This foot lets a trolley's mast fold 86° forward. Origin: the pivot; x to the rear, y up the mast.

- Mast: 28 x 3 aluminium tube, starting at y 14, welded on.
- Cheeks: 36 mm apart. A 10 mm pin from each reaches in to 9 mm off centre, in a flanged bush (12 outside, 7 long, flange 1).
- Stop pin: 10 mm, at (39, -15). The foot lands on top of it with 114 N m.
- Latch: 17.6 wide, on a 6 x 32 pin at (34, -3) that pulls with 3.8 kN, two thirds of it on one side. Shut, its toe meets a surface at y 7, near x 15; open, its horn meets a face at x 24. One leg of its spring rests on the same face.
- Cables: two of 3 mm and one of 4 run from between the pivot pins into the mast, past an 18 mm grommet, 5 long.

Below the pivot, only 20 mm is free. Outdoors; 1,500 a year.

The pivot, latch pin and heel must agree closely, so I mill the foot from 6061, which also welds to the mast, and cut both pairs of holes in one set-up.

It is a fork, 33.6 wide over two 7.8 mm lugs. With the bush flanges that leaves 0.2 mm a side between the cheeks. The 18 mm slot takes the latch and the cables. A 7 mm web joins the lugs on top; its underside stops the latch's toe and its end, at x 24, the horn.

The heel's flat underside meets the stop pin 39 mm behind the pivot, so 114 N m becomes 2.9 kN. At the latch pin the nearer lug takes 2.5 kN on 6 x 7 mm, or 60 MPa. The belly's 18 mm radius swings inside the 20 mm that is free.

A hollow spigot, 21.7 across and 24 long, centres the tube and backs its weld, while the cables pass through its 15 mm bore.

CAD program (CadQuery, mm):

```python
"""Mast foot."""

import math
import cadquery as cq

PRESS = 0.03  # holes for dowels in aluminium are this much under size

CABLE_HOLE = 18
STOP_OFFSET, STOP_D = (39, -15), 10  # across and along the mast, from its pivot
BUSH = (12, 7, 18, 1)
FOOT_TOP = 14
FOOT_R, FOOT_HALF, FOOT_SLOT, FOOT_WEB = 18, 16.8, 18, 7
FOOT_SPIGOT, FOOT_LEAD_IN, FOOT_GROMMET = (21.7, 15, 24), 0.8, 5  # spigot: outside, bore, length; it stands in the mast and backs the weld
HOOK_PIVOT = (34, -3)
HOOK_PIN = (6, 32)
WEB_END = 24  # the foot's web ends in a land for the latch's horn and spring


def foot_body():
    heel, under = STOP_OFFSET[0] + 5, STOP_OFFSET[1] + STOP_D / 2
    return (
        cq.Workplane("XY")
        .moveTo(-FOOT_R, 0)
        .threePointArc((0, -FOOT_R), (math.sqrt(FOOT_R**2 - under**2), under))
        .lineTo(heel, under)
        .lineTo(heel, under + 9)
        .lineTo(FOOT_R, FOOT_TOP)
        .lineTo(-FOOT_R, FOOT_TOP)
        .close()
        .extrude(FOOT_HALF, both=True)
        .edges("|Z").edges(">X").fillet(2)
        .edges("|Z").edges(cq.selectors.NearestToPointSelector((FOOT_R - 3, under, 0))).fillet(8)
    )


# the cables pass between the two lugs
cable_slot = cq.Workplane("XY", origin=(0, FOOT_TOP - FOOT_WEB - 3 * FOOT_R, 0)).box(
    6 * FOOT_R, 3 * FOOT_R, FOOT_SLOT, centered=(True, False, True)
)
land = cq.Workplane("XY", origin=(WEB_END, FOOT_TOP - FOOT_R, 0)).box(
    FOOT_R, FOOT_R, FOOT_SLOT, centered=(False, False, True)
)

spigot = (
    cq.Workplane("XZ", origin=(0, FOOT_TOP, 0))
    .circle(FOOT_SPIGOT[0] / 2)
    .circle(FOOT_SPIGOT[1] / 2)
    .extrude(-FOOT_SPIGOT[2])
    .faces(">Y").edges().chamfer(FOOT_LEAD_IN)
)

foot = (
    foot_body()
    .cut(cable_slot)
    .cut(land)
    .copyWorkplane(cq.Workplane("XY", origin=(0, 0, FOOT_HALF)))
    .hole(BUSH[0])
    .copyWorkplane(cq.Workplane("XY", origin=(*HOOK_PIVOT, FOOT_HALF)))
    .hole(HOOK_PIN[0] - PRESS)
    .union(spigot)
    .copyWorkplane(cq.Workplane("XZ", origin=(0, FOOT_TOP - FOOT_WEB, 0)))
    .cboreHole(FOOT_SPIGOT[1], CABLE_HOLE, FOOT_GROMMET, FOOT_WEB + 0.5)
)

result = foot
```
